- Inner right wall of a ventilation cabinet, between moist air and 18 mm of insulation.
- Datum: air face; depth from the cabinet's front frame, height from the pan floor.
- Pan side wall: 1 mm outboard, 29 mm high. Back liner's face: depth 578. Roof underside: height 399. Outer side panel: 19 mm outboard.
- Neighbours' 3.2 mm holes in the wall plane (depth/height): pan 64, 289, 514/22; back liner 570.5/66, 211, 356; fan deck 354, 534/300.5; bypass floor 44, 244/130.5; actuator angle 81.5/160, 328.
- Roof holes: 8.5 outboard, depths 34, 289, 544.
- Front frame holes: 13 outboard, heights 36, 206, 376.
- Load: up to 30 N from deck and fans.
- One per unit, 3,000 a year.

Five neighbours meet this wall in its own plane, and two at right angles to it, so one sheet with two flanges does the job. I use 1 mm galvanised steel, turret punched and bent. It resists damp air, and the 30 N from the deck is little for two 3 mm rivets.

The flat is 577 mm deep and 398 mm high. Its foot stands 1 mm above the pan floor, clear of the pan's bend, and inside the pan's side wall, so water running down the liner drops into the pan. The rear edge stops 1 mm short of the back liner.

Both flanges turn outward, away from the air. The front one is 17.5 mm and the top one 17 mm. They reach past the holes at 13 and 8.5 mm, and stay clear of the outer panel at 19 mm. All 18 holes are 3.2 mm, for 3 mm blind rivets.

The model, in OpenSCAD:

```openscad
/*
Right liner.

In the solid, x is depth from the front frame, y is height from the liner's foot, 1 mm above the pan floor, and z runs outward from the air face.
Depths and heights in the constants and SEAMS are the cabinet's: from the door's face, 26 mm before the front frame, and from the foot of the drain trap, 74 mm below the pan floor.
*/

$fn = 96;

// thickness and inside bend radius
T = 1;
R = 1;
BEND = R + T;
RIVET_IN = 8.5;
RIVET_HOLE = 3.2;
WIDTH = 598;
HEIGHT = 442;
BASE = 53;
TOP = BASE + HEIGHT;
FACE = 25;  // front of the side panels
EDGE_RIVET = 7;
LID = TOP - 2;
FOAM = 18;
// inner faces of the liners
LEFT = FOAM + 2 * T;
RIGHT = WIDTH - FOAM - 2 * T;
FRONT = FACE + T;
REAR = 604;
// undersides
PAN = BASE + 2 * T + FOAM;
ROOF = LID - 2 * T - FOAM;
PAN_WALL = 30;
LINER = PAN + BEND;
DECK = 382;
ARM_Y = 62;
BRACKET_Y = ARM_Y + 36;
CHANNEL = 212;
ANGLE_Z = 318;
FRAME_RIVETS = [110, 280, 450];

// rivets through the plate: depth and height in the cabinet
SEAMS = [
    // pan
    [for (y = [90, 315, 540]) [y, PAN + PAN_WALL - EDGE_RIVET]],
    // corner
    [for (z = [140, 285, 430]) [REAR + T - RIVET_IN, z]],
    // deck
    [for (y = [380, 560]) [y, DECK + T - RIVET_IN]],
    // channel
    [for (y = [70, 270]) [y, CHANNEL + T - RIVET_IN]],
    // bracket
    [for (z = [ANGLE_Z - 84, ANGLE_Z + 84]) [BRACKET_Y + T + RIVET_IN, z]],
];

wide = REAR - FRONT - R;
long = ROOF - LINER;

// points of an arc about the centre of the bend
function bend_arc(r, from, to) =
    let (steps = $fn / 4)
    [for (i = [0 : steps])
        let (a = from + (to - from) * i / steps)
        [-BEND + r * cos(a), BEND + r * sin(a)]];

// A flange of the given height, with its bend and a short overlap onto the plate.
module folded(high, length) {
    linear_extrude(height = length)
        polygon(concat(
            [[-2 * BEND, 0]],
            bend_arc(BEND, -90, 0),
            [[0, high], [-T, high]],
            bend_arc(R, 0, -90),
            [[-2 * BEND, T]]
        ));
}

module rivet_hole() {
    cylinder(h = 3 * T, d = RIVET_HOLE);
}

// plate with flanges at its west and north edges
module liner() {
    translate([BEND, 0, 0])
        cube([wide - BEND, long - BEND, T]);

    // west
    rotate([90, 0, 180])
        folded(LEFT - 2.5, long - BEND);

    // north
    translate([BEND, long, 0])
        rotate([90, 0, 90])
            folded(LEFT - 3, wide - BEND);
}

// rivet holes in the plate
module plate_holes() {
    for (seam = SEAMS, p = seam)
        translate([p[0] - FRONT, p[1] - LINER, -T])
            rivet_hole();
}

// side front
module front_holes() {
    for (z = FRAME_RIVETS)
        translate([-T, z - LINER, WIDTH - EDGE_RIVET - RIGHT])
            rotate([90, 0, 90])
                rivet_hole();
}

// roof
module roof_holes() {
    for (y = [60, 315, 570])
        translate([y - FRONT, long + T, WIDTH - (LEFT - RIVET_IN) - RIGHT])
            rotate([90, 0, 0])
                rivet_hole();
}

difference() {
    liner();
    plate_holes();
    front_holes();
    roof_holes();
}
```
